This is the soft, sweeping part of a robot vacuum's main roller. Measure from the core's driven end.

The ABS core has a flange to 1.6 mm, then tapers from 24 mm across to 21 mm at 157.5 mm, its free end. Its axis runs 19.5 mm above a hard floor, inside a tunnel of 21 mm radius. The guard's opening below ends at 157 mm, and its front corner there is cut off by 6 mm along the roller and 5 mm across. For cleaning, the guard comes off and the free end swings out by 13°.

It turns one way, clockwise seen from the free end, at 1,250 rpm with 0.045 N m, at most 0.12, on hard floor and carpet, and should sweep dirt toward mid-length without drumming. The floor is never quite flat and the roller can't float. One per robot, 100,000 a year.

Since the roller can't float, the blades must take up the floor's unevenness. I mould them in TPE over the core, as one sleeve with twelve blades. The tips run at 20.3 mm radius: 0.8 mm into a hard floor and 0.7 mm clear of the tunnel.

Each blade stands 6.7 mm above the sleeve, 1.2 mm thick at the tip and 1.8 at the root, so it bends rather than lifting the robot.

Straight blades would slap the floor one by one. These form chevrons that meet at mid-length and twist 50° in each half. The pitch is 30°, so some blade always touches in both halves, and the slant moves dirt inward.

At the free end the blades stop at 156.2 mm, and their tips are bevelled by 3.5 mm to clear the guard's cut corner. The soft blades strip out of the mould despite their twist.

The model, in CadQuery:

```python
"""Roller blades."""

import math
import cadquery as cq

TREAD = 3  # height of the hard floor in the robot's frame, in which ROLLER_Z is the height of the roller's axis
ROLLER_Z = 22.5
ROLLER_BITE = 0.8
ROLLER_R = ROLLER_Z - TREAD + ROLLER_BITE  # the blades bend on the ground
ROLLER_FROM, ROLLER_TO = -74.5, 83
BLADES, BLADE_THICK, BLADE_TWIST, SLEEVE_R = 12, 1.2, 50, 13.6
BLADE_SETBACK, BLADE_BEVEL = 1.3, 3.5  # at the free end the blades clear the guard's edge and corners
CORE_R, CORE_TAPER = 12, 0.55


def polar(radius, angle):
    return radius * math.cos(math.radians(angle)), radius * math.sin(math.radians(angle))


def turned(points):
    """A solid of revolution about z from corners (r, z)."""
    return cq.Workplane("XZ").polyline(points).close().revolve(360, (0, 0), (0, 1))


def cogs(plane, count, root_r, root_half, tip_r, tip_half):
    """A ring of straight-sided blocks; root_half and tip_half are half a block's angle."""
    pitch = 360 / count
    ring = plane.moveTo(*polar(root_r, -root_half))
    for k in range(count):
        tip = [polar(tip_r, k * pitch + a) for a in (-tip_half, 0, tip_half)]
        gap = [polar(root_r, k * pitch + a) for a in (root_half, pitch / 2, pitch - root_half)]
        ring = ring.lineTo(*tip[0]).threePointArc(tip[1], tip[2]).lineTo(*gap[0]).threePointArc(gap[1], gap[2])
    return ring.close()


ROLLER_LENGTH = ROLLER_TO - ROLLER_FROM
ROLLER_FLANGE = 1.6
BLADE_END = ROLLER_LENGTH - BLADE_SETBACK
BLADE_MIDDLE = (ROLLER_FLANGE + BLADE_END) / 2


def core_skin():
    top_r = CORE_R - (ROLLER_LENGTH - ROLLER_FLANGE) * math.tan(math.radians(CORE_TAPER))
    return turned([(0, ROLLER_FLANGE), (CORE_R, ROLLER_FLANGE), (top_r, ROLLER_LENGTH), (0, ROLLER_LENGTH)])


def make_roller_blades():
    """A sleeve with chevron blades that meet at mid-length."""
    half = BLADE_END - BLADE_MIDDLE
    root, tip = (math.degrees(w / 2 / r) for w, r in ((BLADE_THICK + 0.6, SLEEVE_R), (BLADE_THICK, ROLLER_R)))
    middle = cq.Workplane("XY", origin=(0, 0, BLADE_MIDDLE))
    bevel = turned([(ROLLER_R + 1, BLADE_END - BLADE_BEVEL - 1), (ROLLER_R + 1, BLADE_END + 1), (ROLLER_R - BLADE_BEVEL - 1, BLADE_END + 1)])
    return (
        cogs(middle, BLADES, SLEEVE_R, root, ROLLER_R, tip)
        .twistExtrude(half, -BLADE_TWIST)
        .mirror("XY", (0, 0, BLADE_MIDDLE), union=True)
        .cut(bevel)
        .cut(core_skin())
    )


result = make_roller_blades()
```
